The needle of an autosampler is lowered by an upright screw inside a channel. Something must close the channel's lower end, support the screw, guide the needle and stop a vial from rising when the needle is pulled out.

Datum: the screw's axis, and the level where the descending slide must stop.
- Channel: 28 mm wide inside, back wall 9 mm behind the axis, front edges 10 mm ahead. A groove for the slide, 5 mm wide and 3 mm deep, runs down the whole of each side wall, in line with the axis. It ends 12 mm below the datum level. Two M2.5 screws come through the back wall, 9 mm either side, 9 mm below the level.
- Screw: bearing 684, 9 x 4 mm, its top at the datum level. It presses down with up to 88 N.
- Needle: 15 mm ahead of the axis. A ceramic eyelet, 5 mm shank 2 mm long, 7 mm flange, is glued in with its underside level with the channel's end.
- Vial caps, 11.6 mm across, may push up under the needle's line with 31.4 N.
- Volume: 150 a year.

All four jobs meet within 12 mm of height, so one block milled from 6061-T6 can do them. It is left bare.

The block fills the channel between the grooves with 0.05 mm a side and is as tall as the space between stop and channel end. The two grooves stay open at the bottom, 5 x 3 mm each, so as drawn the block doesn't quite close the channel. It must get a tongue on each side, 4.9 mm wide, 3 mm proud and as tall as the block, and then goes in from below. Its top face is the slide's stop. The bearing sits in a 9 mm seat there, 4 deep, with a 7 mm relief under it so that the inner ring turns free.

A nose reaches forward from the bottom. It is only 2 mm thick, to suit the eyelet's shank, and it tapers from the block's full width to a rounded end. A cap pushing with 31.4 N acts 5 mm from the root: 157 N mm on 27.9 x 2 mm gives 8 MPa, so thickness isn't a worry.

The M2.5 threads enter from the rear, 7.5 deep, and leave the front clean.

The part in CadQuery (millimetres):

```python
"""Z foot. Closes the channel, carries the screw's lower bearing and the probe's guide, and holds a pierced vial down.

The screw's axis stands at x = 0, y = 36, and the slide stops at z = -18. The front looks along +y.
"""

import cadquery as cq

PITCH = {2.5: 0.45, 3: 0.5, 4: 0.7, 5: 0.8, 6: 1}
LEAD_IN = 0.4
Z_TRAVEL = 150
OVERTRAVEL = 1
BEARINGS = {"626": (6, 10.2, 19, 6), "685": (5, 6.9, 11, 5), "684": (4, 5.6, 9, 4)}  # bore, inner ring, outside, width
Z_FLOOR = 27
Z_FACE = 46
Z_INSIDE = 14
Z_BOTTOM = -30
Z_SCREW_Y = 36
PROBE_Y = 51
SLIDE_Z = (133, 180)
Z_FOOT_TOP, Z_FOOT_SCREWS, NOSE_T, NOSE_R, NOSE_HOLE = SLIDE_Z[0] - Z_TRAVEL - OVERTRAVEL, [(-9, -27), (9, -27)], 2, 7, 5


def tapped(body, plane, points, size, depth, pitch=None, run_out=3):
    """Blind threads, with the tap drill some pitches deeper."""
    pitch = pitch or PITCH[size]
    body = body.copyWorkplane(plane).pushPoints(points).hole(size, depth)
    return body.copyWorkplane(plane).pushPoints(points).hole(size - pitch, depth + run_out * pitch)


def seat(body, plane, points, d, depth):
    """H7 bores with a lead-in."""
    body = body.copyWorkplane(plane).pushPoints(points).hole(d, depth)
    return body.faces(">Z").edges("%CIRCLE").chamfer(LEAD_IN)


_, _, outside, width = BEARINGS["684"]
top = cq.Workplane("XY", origin=(0, 0, Z_FOOT_TOP))
back = cq.Workplane("XZ", origin=(0, Z_FLOOR, 0))

nose = (
    cq.Workplane("XY", origin=(0, 0, Z_BOTTOM))
    .polyline([
        (-Z_INSIDE + 0.05, Z_FACE),
        (Z_INSIDE - 0.05, Z_FACE),
        (NOSE_R, PROBE_Y + NOSE_R),
        (-NOSE_R, PROBE_Y + NOSE_R),
    ])
    .close()
    .extrude(NOSE_T)
    .edges("|Z and >Y")
    .fillet(5)
)

foot = (
    cq.Workplane("XY", origin=(0, Z_FLOOR, Z_BOTTOM))
    .box(2 * (Z_INSIDE - 0.05), Z_FACE - Z_FLOOR, Z_FOOT_TOP - Z_BOTTOM, centered=(True, False, False))
    .union(nose)
    .copyWorkplane(cq.Workplane("XY", origin=(0, 0, Z_BOTTOM + NOSE_T)))
    .pushPoints([(0, PROBE_Y)])
    .hole(NOSE_HOLE, NOSE_T)
)
foot = seat(foot, top, [(0, Z_SCREW_Y)], outside, width)
foot = foot.copyWorkplane(top).pushPoints([(0, Z_SCREW_Y)]).hole(7, width + 1)
foot = tapped(foot, back, Z_FOOT_SCREWS, 2.5, 7.5)

result = foot
```
